Inside a cleaning robot's dock, one upright part carries the electrics and pumps and leads the dusty air. Measure x from the centreline, z from the floor and depth from its front face. Air comes from the robot at x 95 to 125, z 57 to 77, through its round wall, which has a radius of 175 mm, is tilted 5° and lies 62 mm ahead at x 95 and 87 mm ahead at x 125. It goes to a bag collar at x 110, z 222, 20 mm ahead, then from the bag at x -10 to a blower at x -101, both z 196, through 36.4 mm holes 7 to 9.5 mm ahead. Suction reaches 15 kPa. Behind sit three circuit boards, four water and air units and a dryer, some on 230 V, each on 2.9 mm screws. The rear housing screws on 31 mm behind, at x ±147, z 110, 290 and 490. Its guides leave 157 mm each side of centre, and a top plate lies at z 512.5 and screws down into the part at x ±135, 5.4 mm ahead. Six screws hold the part to the posts of an inner frame, which end at its front face: at x ±62, z 108; x -28, z 150 and 240; x 70, z 150; and x 60, z 240. Hoses, leads and the dryer's 44 x 10 mm outlet, at x -45, z 44, pass through it. 60,000 a year.

Separate hoses and brackets would mean many joints, so one moulding does it all. Mains parts sit on it beside water, hence flame-retardant ABS V0.

The plate is 313 x 509.5 mm and 2.5 thick. Ribs 12 mm high along both edges and one of 5 mm across stiffen it. On the rear, 2 mm walls form two channels 38 mm wide, left open for a screwed lid so that the mould can draw them. Their floor sees 0.015 x 38² / (2 x 2.5²) = 1.7 MPa.

Forward stand three round spigots of 32 mm bore. The one into the bag is longest and tapers at its tip, to lead into the collar. A 30 x 20.5 mm port runs to the robot and is cut to its round wall, so a thin seal can lie evenly on it.

Twenty-two posts lift the equipment 8.5 mm off the front plane, clear of the plate. Six taller ones take the rear housing.

CAD program (build123d, mm):

```python
"""Equipment panel. x and z are the brief's; y runs rearward, and the plate's front face lies at y = 175."""

from collections import defaultdict
from math import acos, atan2, cos, degrees, hypot, radians, sin, tan
from build123d import *

def polar(r, angle, about=(0, 0)):
    return about[0] + r * cos(radians(angle)), about[1] + r * sin(radians(angle))


def both(*points):
    """The points and their mirror images about x = 0."""
    return [(side * x, y) for x, y in points for side in (1, -1)]


DRAFT, WALL, DOCK_WALL = 0.5, 2, 2.5
DOCK_COVE = DOCK_WALL / 2
ROOT = 0.5
LARGE = dict(d=2.9, pilot=2.3, free=3.3, boss=6.4, deep=9.5)  # screw for plastics 2.9 x 9.5
RADIUS = 175
SKIRT_Z = 22
REFILL = (-30, 38)
HALF = 163
HEIGHT = 515
TILT, DOCKED = 5, (0, -30, 17)
REAR_DOTS = both((135, 169.6))
SUMP = (24, 128)
CUP_Y = 168
PANEL_Y = 175
SEAT_Y = 183.5
CHANNEL_Y = 202
POST_Y = 206
BLOWER = (-101, 196)
BAG_INLET, BAG_OUTLET, DUCT_D = (110, 222), (-10, 196), 32
PORT, PORT_Y, PORT_SEAL = (95, 125, 56.5, 77), 85, (6, 1.7)  # the seal's thickness and squeeze
RISER, CROSSOVER = (91, 129, 51, 241), (-120, 9, 177, 215)
DUCT_SCREWS = (*[(x, z) for x in (83, 137) for z in (80, 210)], *[(x, z) for x in (-100, -10) for z in (169, 223)])
PANEL_SCREWS = ((-28, 240), (-28, 150), (70, 150), (60, 240), *both((62, 108)))
REAR_SCREWS = both((147, 110), (147, 290), (147, 490))
BEACON = (0, 94)
NOZZLE = (REFILL[0], 69.4)
SPOUT_Z = 43
WASH_PIPE, DRAIN_HOLE, AIR_PIPE = (0, SPOUT_Z), (SUMP[0], SPOUT_Z), (48, SPOUT_Z)
BLOWER_LEAD_ANGLE = 318
BLOWER_LEAD = polar(50, BLOWER_LEAD_ANGLE, BLOWER)  # the hole for the blower's mains lead
DRYER = (-45, 44)
DRYER_SLOT = (44, 10)
DRYER_EAR = 12
DOCK_BOARD, DOCK_BOARD_AT, BOARD_INSET = (100, 60), (-75, 440), 4
SUPPLY, SUPPLY_AT, RELAYS, RELAYS_AT = (110, 64), (70, 440), (76, 44), (10, 120)
PUMPS, PUMP_EAR = {"Wash pump": (-98, 330), "Water valve": (-35, 330), "Water heater": (28, 330), "Air pump": (118, 330)}, 44
FRAME_SPRUE = (40, 196)
PANEL_HOLES = (FRAME_SPRUE, (-108, 394), (108, 394), (-140, 474), (-42, 118), (56, 122), BEACON, NOZZLE, WASH_PIPE, AIR_PIPE, BLOWER_LEAD, (-12, 484), (-135, 290), (-118, 34))


def disc(d, *centres):
    return Sketch([Face(Wire.make_circle(d / 2, Plane((*at, 0)))) for at in centres or [(0, 0)]])


def hull(*circles, grow=0):
    """The outline that a band would take round the circles (x, y, r)."""
    circles = [(x, y, r + grow) for x, y, r in circles]
    start = here = max(circles, key=lambda c: (c[0] + c[2], -c[1]))
    facing, lines = -1e-6, []
    while not lines or here != start:
        turns = []
        for c in circles:
            far = hypot(c[0] - here[0], c[1] - here[1])
            if far > abs(c[2] - here[2]):
                normal = degrees(atan2(c[1] - here[1], c[0] - here[0]) - acos((here[2] - c[2]) / far))
                turns.append((round((normal - facing + 1e-5) % 360, 4), -far, normal, c))
        _, _, facing, after = min(turns)
        lines.append((here, after, facing))
        here = after
    edges = []
    for (a, b, normal), (_, _, following) in zip(lines, lines[1:] + lines[:1]):
        edges.append(Edge.make_line(polar(a[2], normal, a), polar(b[2], normal, b)))
        edges.append(Edge.make_three_point_arc(*(polar(b[2], normal + (following - normal) % 360 * k, b) for k in (0, 0.5, 1))))
    return Sketch([Face(Wire(edges))])


def link(a, b, d):
    return hull((*a, d / 2), (*b, d / 2))


def outline(points, r=0, grow=0):
    """A polygon, grown outward; r rounds its corners, all alike or one by one."""
    with BuildSketch() as sketch:
        add(Face(Wire.make_polygon(points)))
        corners = [(at, radius) for at, radius in zip(points, r if isinstance(r, (list, tuple)) else [r] * len(points)) if radius]
        for at, radius in corners:
            fillet(vertices().sort_by_distance((*at, 0))[0], radius)
        if grow:
            offset(amount=grow, kind=Kind.INTERSECTION)
    return sketch.sketch


def rect(x0, x1, y0, y1, r=0, grow=0):
    x0, x1, y0, y1 = min(x0, x1) - grow, max(x0, x1) + grow, min(y0, y1) - grow, max(y0, y1) + grow
    return outline([(x0, y0), (x1, y0), (x1, y1), (x0, y1)], [k and k + grow for k in (r if isinstance(r, tuple) else [r] * 4)])


def boxes(w, h, centres, r=0):
    return Sketch([rect(x - w / 2, x + w / 2, y - h / 2, y + h / 2, r).face() for x, y in centres])


def prism(sketch, start, end, draft=DRAFT, along="z", r=0):
    """The sketch extruded from start to end, its sides leaning in by the draft; r rounds the end. Along y the sketch is (x, z), along x it is (y, z)."""
    plane, way = {"z": (Plane.XY, 1), "y": (Plane.XZ, -1), "x": (Plane.YZ, 1)}[along]
    start, end, solids = way * start, way * end, []
    for face in sketch.faces():
        solid = Solid.extrude(face.translate((0, 0, start)), (0, 0, end - start))
        if draft:
            sides = [side for side in solid.faces() if abs(side.normal_at().Z) < 0.5]
            solid = solid.draft(sides, Plane((0, 0, start), z_dir=(0, 0, end - start)), draft)
        if r:
            solid = solid.fillet(r, solid.faces().sort_by(Axis.Z)[-1 if end > start else 0].edges())
        solids.append(solid.transform_shape(plane.reverse_transform))
    return Part(solids)


def footed(shape, level, r=ROOT):
    """The wall, rib or boss with a fillet round its root on the floor at level."""
    ground = prism(rect(-250, 250, -250, 250), level - 0.3, level, 0)
    whole = (ground + shape).solid()
    top = whole.faces().sort_by(SortBy.AREA)[-2:].sort_by(Axis.Z)[-1]
    return whole.fillet(r, [edge for wire in top.inner_wires() for edge in wire.edges()]) - (ground - shape)


def pad(*sizes, root=None, **words):
    add(footed(prism(*sizes, **words), root) if root else prism(*sizes, **words))


def pocket(*sizes, **words):
    add(prism(*sizes, **words), mode=Mode.SUBTRACT)


def normals(skin, chosen):
    """For each of the chosen edges, the normals of the two faces that meet there."""
    chosen, sides = set(chosen), defaultdict(list)
    for face in skin:
        for edge in face.edges():
            if edge in chosen:
                sides[edge].append(face.normal_at(edge @ 0.5))
    return {edge: pair for edge, pair in sides.items() if len(pair) == 2}


def inside_corners(select=Select.LAST):
    """The sharp inside corners that the last feature has left, or all of them."""
    return ShapeList(edge for edge, (a, b) in normals(faces(), edges(select)).items() if a.cross(b).dot(edge % 0.5) < -0.5)


def blend(r):
    """Rounds the root of the last feature."""
    fillet(inside_corners(), r)


def roots(r, level, axis=Axis.Z):
    """Rounds the roots of the walls, ribs and bosses that stand on the face at level."""
    fillet(inside_corners(Select.ALL).filter_by(lambda edge: all(abs((edge @ u).dot(axis.direction) - level) < 1e-3 for u in (0, 0.5, 1))), r)


def turned(profile, r=0, first=0, last=360):
    """The (radius, z) profile revolved about z."""
    section = outline(profile, r).face().transform_shape(Plane.XZ.rotated((0, 0, first)).reverse_transform)
    return Solid.revolve(section, last - first, Axis.Z)


def lean(height):
    return height * tan(radians(DRAFT))


def posts(centres, foot, top, screw, along="z", root=None):
    """Screw bosses that stand on a wall whose far face is at foot; tall ones are cored from there."""
    way, height = (1 if top > foot else -1), abs(top - foot)
    pad(disc(screw["boss"], *centres), top, foot + way * 0.5, -DRAFT, along, root=root)
    cored = height > screw["deep"] + 8
    pocket(disc(screw["pilot"], *centres), top, top - way * (screw["deep"] if cored else height - 1.5), DRAFT, along)
    if cored:
        pocket(disc(screw["boss"] - 2.8 + 2 * lean(height), *centres), foot, top - way * (screw["deep"] + 1.5), DRAFT, along)


BLOCK_Z = (HEIGHT - 15.5, HEIGHT - 5.5)  # the blocks that the top plate is screwed to


def top_core(dots, reach=HEIGHT + 1):
    return prism(disc(LARGE["pilot"], *dots), reach, BLOCK_Z[0] + 1, 0)


DOCKING = Pos(DOCKED) * Rot(TILT, 0, 0)  # the robot's own frame, as it stands tilted in the dock


def spigots():
    return BAG_INLET, BAG_OUTLET, BLOWER


def corners(size, at):
    return [(at[0] + i * (size[0] / 2 - BOARD_INSET), at[1] + k * (size[1] / 2 - BOARD_INSET)) for i in (1, -1) for k in (1, -1)]


BOARD_POSTS = (*corners(DOCK_BOARD, DOCK_BOARD_AT), *corners(SUPPLY, SUPPLY_AT), *corners(RELAYS, RELAYS_AT))
PUMP_POSTS = (*[(x, z + way * PUMP_EAR) for x, z in PUMPS.values() for way in (1, -1)], *[(DRYER[0] + way * PUMP_EAR, DRYER[1] + DRYER_EAR) for way in (1, -1)])


def channels(grow=0):
    return rect(*RISER, 8, grow) + rect(*CROSSOVER, 18, grow)


def robot_wall(grow):
    r = RADIUS + grow
    return turned([(0, 0), (r + lean(SKIRT_Z), 0), (r - lean(100 - SKIRT_Z), 100), (0, 100)])


back, half = PANEL_Y + DOCK_WALL, HALF - 6.4
with BuildPart() as panel:
    pad(rect(-half, half, DOCK_WALL + 0.5, HEIGHT - DOCK_WALL), PANEL_Y, back, 0, "y")
    pad(channels(WALL) - channels(), back, CHANNEL_Y, DRAFT, "y")
    blend(DOCK_COVE)
    pad(boxes(1.8, 480, both((half - 1.5, 260))), back, back + 12, DRAFT, "y")
    pad(boxes(280, 1.8, [(0, 272)]), back, back + 5, DRAFT, "y")
    posts(DUCT_SCREWS, PANEL_Y, CHANNEL_Y, LARGE, "y")
    posts(REAR_SCREWS, PANEL_Y, POST_Y, LARGE, "y")
    posts((*BOARD_POSTS, *PUMP_POSTS), PANEL_Y - 2.4, SEAT_Y, LARGE, "y")
    pocket(rect(-200, 200, 0, 600), PANEL_Y - 2, PANEL_Y, 0, "y")
    pad(disc(4.4, (0, 262)), back, POST_Y, DRAFT, "y")  # takes the sprue
    roots(ROOT, back, Axis.Y)
    # spigots to the bag, the blower and the robot
    pad(disc(DUCT_D + 4, *spigots()[1:]), PANEL_Y, CUP_Y - DOCK_WALL, DRAFT, "y")
    pad(disc(DUCT_D + 4, BAG_INLET), PANEL_Y, CUP_Y - 17, DRAFT, "y")
    pad(disc(DUCT_D + 4 - 2 * lean(PANEL_Y - CUP_Y + 17), BAG_INLET), CUP_Y - 17, CUP_Y - 22, 14, "y")  # leads into the collar
    pad(rect(*PORT, 7, DOCK_WALL), PANEL_Y, PORT_Y, DRAFT, "y")
    roots(ROOT, PANEL_Y, Axis.Y)
    pocket(disc(DUCT_D, *spigots()), back, CUP_Y - 22, DRAFT, "y")
    pocket(rect(*PORT, 7), back, PORT_Y, DRAFT, "y")
    add(DOCKING * robot_wall(PORT_SEAL[0] - PORT_SEAL[1]) & prism(rect(*PORT, 7, 5), PANEL_Y, 0, 0, "y"), mode=Mode.SUBTRACT)
    pad(boxes(6, 10, [(x, sum(BLOCK_Z) / 2) for x, _ in REAR_DOTS]), PANEL_Y, REAR_DOTS[0][1] - 3, DRAFT, "y")
    pocket(boxes(3, 6.4, [(x, sum(BLOCK_Z) / 2) for x, _ in REAR_DOTS]), back, REAR_DOTS[0][1] + 3, DRAFT, "y")
    add(top_core(REAR_DOTS), mode=Mode.SUBTRACT)
    pocket(disc(LARGE["free"], *PANEL_SCREWS) + disc(10, *PANEL_HOLES) + link(DRAIN_HOLE, (DRAIN_HOLE[0], 100), 10) + boxes(DRYER_SLOT[0] + 0.6, DRYER_SLOT[1] + 0.6, [DRYER]), PANEL_Y, back, 0, "y")

result = panel.part
```
